Base plate that carries the finger rails of a parallel gripper. Datum: centre of its underside; X along the travel, Y rearward, Z up.
- Housing above: a slot 51.4 wide whose floor is at Z 18.5 and edges at Z 14; M6 threads at (0, ±20.5), 4 mm dowels at (±33.75, 18.5).
- Four rails 43 x 13 x 11, tops at Z 13, centred at X ±28, inner faces at Y ±10. Each has three M4 screws at Y ±18.5, pitch 11.5.
- The front rails must be pushed rearward, level with the rollers at Z 7, to remove play.
- Slides 18 wide pass between the rails; their lugs rise through the plate between X 8 and 35 on each side.
- Roller cages must not run off the rails' inner ends.
- The plate must come off without loosening a rail.
- Each finger loads it with 17 N·m. 1,200 a year.

Rail seats and dowel holes decide how true the fingers run, so they are milled in one set-up from C45, which is stiff and holds small threads well. The plate is blackened.

Two channels, 13 mm deep, take the rails. The rear wall locates its rails directly. In front there is 0.2 mm of room, and an M4 set screw behind each rail pushes it in. Over the rails 5.5 mm of steel remains, which gives their M4 screws about 5 mm of thread.

Between the channels stands a rib 13 mm wide. It stops the cages, and the two M6 bolts pass through it instead of through the rails, so the plate comes off with every rail still clamped. The slides run through a 19 mm gap in the rib.

Two windows, 37 x 19 mm, let the lugs through. A 51 mm tongue enters the housing and seats on top, with 0.2 mm left at the edges so that only one face bears.

The model, in build123d:

```python
"""Guide."""

from math import radians, tan
from build123d import *

GUIDE_Z = 41
ROLLER_Z = 48
HOUSING_Z = 55
CLEARANCE = {3: 3.4, 4: 4.5, 5: 5.5, 6: 6.6}
DRILL_POINT = 140
EDGE_BREAK = 0.3
RUNNING = 0.03
PIVOT_X = 21.5
SEAT_H = 4.5
DOWEL_D = 4
GUIDE_L, GUIDE_D = 93.6, 55
GUIDE_H = HOUSING_Z + SEAT_H - GUIDE_Z
GUIDE_SHOULDER = HOUSING_Z - GUIDE_Z - 0.2
TONGUE_W = 51
WINDOW_L, WINDOW_W, WINDOW_R = 37, 19, 4.5
CHANNEL_H, CHANNEL_R = 13, 3.2
RIB_W = 13  # between the rails: it takes the guide bolts and stops the cages
RAIL_L = 43
RAIL_W = 13
RAIL_Y = 10
RAIL_ADJUST = 0.2
RAIL_X = (RIB_W + RAIL_L) / 2
GUIDE_BOLT = 6
GUIDE_BOLT_Y = 20.5
GUIDE_CBORE_D, GUIDE_CBORE_L = 10.5, 6.5
RAIL_SCREW = 4
RAIL_SCREW_PITCH = 11.5
RAIL_SCREW_Y = 18.5
PRELOAD_SCREW = 4
PRELOAD_X = 25
PRELOAD_AT = ROLLER_Z - GUIDE_Z
CHANNEL_Y = RAIL_Y + RAIL_W
BASE = (Align.CENTER, Align.CENTER, Align.MIN)
SIDES = (1, -1)
GUIDE_BOLTS = [(0, j * GUIDE_BOLT_Y) for j in SIDES]
ROWS = [(i, j) for i in SIDES for j in SIDES]  # right rear, right front, left rear, left front
RAIL_HOLES = (0, -RAIL_SCREW_PITCH, RAIL_SCREW_PITCH)
RAIL_SCREWS = [(i * RAIL_X + x, j * RAIL_SCREW_Y) for i, j in ROWS for x in RAIL_HOLES]
DOWELS = [(i * (RAIL_X + RAIL_SCREW_PITCH / 2), RAIL_SCREW_Y) for i in SIDES]


def point_length(d):
    return d / 2 / tan(radians(DRILL_POINT / 2))


def bore(at, into, *steps, mouth=0.0, point=False):
    """The room of a stepped hole. Each step is a diameter and the depth at which it ends."""
    first, (last, end) = steps[0][0], steps[-1]
    outline, depth = [(0, 0)] + [(first / 2 + mouth, 0)] * bool(mouth), mouth
    for d, to in steps:
        outline += [(d / 2, depth), (d / 2, to)]
        depth = to
    with BuildPart(mode=Mode.PRIVATE) as room:
        with BuildSketch(Plane.XZ):
            Polygon(*outline, (0, end + point * point_length(last)), align=None)
        revolve(axis=Axis.Z)
    return Plane(at, z_dir=into) * room.part


with BuildPart() as guide:
    Box(GUIDE_L, GUIDE_D, GUIDE_SHOULDER, align=BASE)
    Box(GUIDE_L, TONGUE_W, GUIDE_H, align=BASE)
    chamfer(guide.edges().filter_by(Axis.X).group_by(Axis.Z)[0], EDGE_BREAK)
    chamfer(guide.edges().filter_by(Axis.X).group_by(Axis.Z)[-1], EDGE_BREAK)
    # The rear rails bear on their wall; the front ones have room to be set
    with BuildSketch():
        with Locations(*[(i * (RIB_W + GUIDE_L) / 2, -RAIL_ADJUST / 2) for i in SIDES]):
            RectangleRounded(GUIDE_L, 2 * CHANNEL_Y + RAIL_ADJUST, CHANNEL_R)
        Rectangle(GUIDE_L, WINDOW_W)
    extrude(amount=CHANNEL_H, mode=Mode.SUBTRACT)
    with BuildSketch():
        with Locations(*[(i * PIVOT_X, 0) for i in SIDES]):
            RectangleRounded(WINDOW_L, WINDOW_W, WINDOW_R)
        with Locations(*RAIL_SCREWS):
            Circle(RAIL_SCREW / 2)
    extrude(amount=GUIDE_H, mode=Mode.SUBTRACT)
    for x, y in GUIDE_BOLTS:
        add(bore((x, y, 0), (0, 0, 1), (GUIDE_CBORE_D, GUIDE_CBORE_L), (CLEARANCE[GUIDE_BOLT], GUIDE_H)), mode=Mode.SUBTRACT)
    for x, y in DOWELS:
        add(bore((x, y, GUIDE_H), (0, 0, -1), (DOWEL_D + RUNNING, GUIDE_H), mouth=EDGE_BREAK), mode=Mode.SUBTRACT)
    for i in SIDES:
        add(bore((i * PRELOAD_X, -GUIDE_D / 2, PRELOAD_AT), (0, 1, 0), (PRELOAD_SCREW, GUIDE_D / 2 - CHANNEL_Y), mouth=EDGE_BREAK), mode=Mode.SUBTRACT)

result = guide.part
```
